- Purpose: lead wires through the middle of a hollow robot joint without touching the fast rotor, and carry the output's angle to an encoder at the rear.
- Distances run inward from the output flange's outer face.
- Output flange: 21 mm bore, from 0 to 7 mm. The tube turns with it and is fitted from this side.
- Support bearing, 20 x 27 x 4, in the rotor: 91 to 95 mm.
- Behind it the rotor's bore is 21.4 mm, up to 135.5 mm. The rotor turns at up to 1,600 rpm.
- Encoder ring, bore 19.04 mm, 4 mm wide: 137 to 141 mm. It and the bearing's inner ring are bonded to the tube.
- Wires: two of 2.9 mm and one of 2.2 mm, which twist as the joint turns.
- Load: bearing drag only.
- Make 200 a year.

The tube must run true at the encoder and stay off a rotor that spins 0.7 mm away. It is therefore held at two points: pressed into the output flange and steadied by the bearing.

I turn it from drawn 6061 tube, so most of the bore needs no deep drilling. The bore is 17 mm, roomy for three thin wires, and the wall is about 1.5 mm, or 1 mm under the encoder ring. Tumbling afterwards takes off the edges that could cut insulation.

The diameters step down from the output side. A 23.5 mm collar, 2 mm thick, stops on the flange's face. Next comes a 21.03 mm press land, 6 mm long, with a taper to lead it in. The 19.98 mm journal slides freely through to the bearing, so only the last few millimetres need force. At the far end a 19 mm seat takes the encoder ring against a shoulder.

The model, in build123d:

```python
"""Large cable tube. Pressed into the output flange up to its collar; the far end runs in the steady bearing and carries the output encoder's ring.
The output flange's outer face lies on z = 34, and z points outward, so the brief's distances run toward -z."""

from types import SimpleNamespace
from build123d import *

LARGE = SimpleNamespace(
    name="Large", size=32, ratio=160, flange=147, flange_t=11, pcd=132, screw=5, screw_l=25, body=115, depth=32.5, out_z=25, length=65.5, bore=36, shaft=44,
    out_d=97, out_pcd=72, out_n=12, out_screw=5, in_d=54, in_pcd=45, in_screw=4, stator=100, stack=20, coil=6, gap_d=75, rotor_bore=62, grip=25,
    can=120, can_floor=-71.5, bearing=(30, 42, 7), brake=96, brake_t=16, steady=(20, 27, 4), barrel=156, drop=48, branch=94, socket=100, spigot=100, window=60)
MEDIUM = SimpleNamespace(
    name="Medium", size=25, ratio=160, flange=115, flange_t=9, pcd=102, screw=4, screw_l=20, body=90, depth=27.5, out_z=21, length=55.5, bore=29, shaft=35,
    out_d=76, out_pcd=57, out_n=12, out_screw=4, in_d=42, in_pcd=35.5, in_screw=3, stator=85, stack=13, coil=5.5, gap_d=63, rotor_bore=51, grip=20,
    can=94, can_floor=-59.5, bearing=(25, 37, 7), brake=80, brake_t=14, steady=(17, 23, 4), barrel=124, drop=44, branch=80, socket=100, spigot=84, window=54)
SMALL = SimpleNamespace(
    name="Small", size=20, ratio=100, flange=95, flange_t=8, pcd=84, screw=3, screw_l=20, body=74, depth=25.5, out_z=19, length=51.5, bore=21, shaft=26,
    out_d=62, out_pcd=46, out_n=8, out_screw=4, in_d=34, in_pcd=27.5, in_screw=3, stator=70, stack=10, coil=5, gap_d=51, rotor_bore=40, grip=15,
    can=78, can_floor=-52.5, bearing=(20, 32, 7), brake=70, brake_t=12, steady=(15, 21, 4), barrel=104, drop=35, branch=69, socket=76, spigot=76, window=38)
CAN_WALL = 9
COLLAR = 9
SOCKET_WALL = 7
for joint in (LARGE, MEDIUM, SMALL):
    joint.in_z = joint.out_z + 1 - joint.length
    joint.stack_z = joint.in_z - 3 - joint.stack
    joint.brake_z = joint.can_floor - CAN_WALL
    joint.ring_z = joint.brake_z - joint.brake_t
    joint.mouth_z = joint.out_z + 5.5
    joint.face_z = joint.out_z + COLLAR
    joint.rear_z = -joint.drop - joint.socket / 2 - SOCKET_WALL - 3
    joint.land = joint.out_d + 5
    joint.tube = joint.steady[0]
    joint.steady_z = joint.in_z - joint.grip + 3.5
    joint.flats = joint.bearing[0] - 1.2
DOWEL_PRESS = 0.03
KEYED_PLAY = 0.02


def outline(points, plane=Plane.XY):
    """A face through points (u, v) or (u, v, corner radius)."""
    area = sum(a[0] * b[1] - a[1] * b[0] for a, b in zip(points, [*points[1:], points[0]]))
    with BuildSketch() as face:
        Polygon(*[p[:2] for p in (points if area > 0 else points[::-1])], align=None)
        for u, v, *r in points:
            if r and r[0]:
                fillet(face.vertices().sort_by_distance((u, v, 0))[0], r[0])
    return plane * face.sketch


def turned(profile, mode=Mode.ADD):
    """Revolves a profile of (diameter, z) or (diameter, z, chamfer) about z."""
    points = []
    for k, (d, z, *c) in enumerate(profile):
        here = Vector(d / 2, z)
        beside = [Vector(q[0] / 2, q[1]) for q in (profile[k - 1], profile[(k + 1) % len(profile)])]
        points += [here + (q - here).normalized() * c[0] for q in beside] if any(c) else [here]
    revolve(outline([(p.X, p.Y) for p in points], Plane.XZ), Axis.Z, mode=mode)


j = LARGE

bore, journal, seat, ring = j.tube - 3, j.tube - KEYED_PLAY, j.tube + 1 + DOWEL_PRESS, j.ring_z - 6.5
with BuildPart() as tube:
    turned([(bore, ring - 4), (j.tube - 1, ring - 4, 0.2), (j.tube - 1, ring), (journal, ring), (journal, j.out_z + 1), (seat, j.out_z + 3), (seat, j.face_z), (j.tube + 3.5, j.face_z),
            (j.tube + 3.5, j.face_z + 2, 0.3), (bore, j.face_z + 2)])

result = tube.part
```
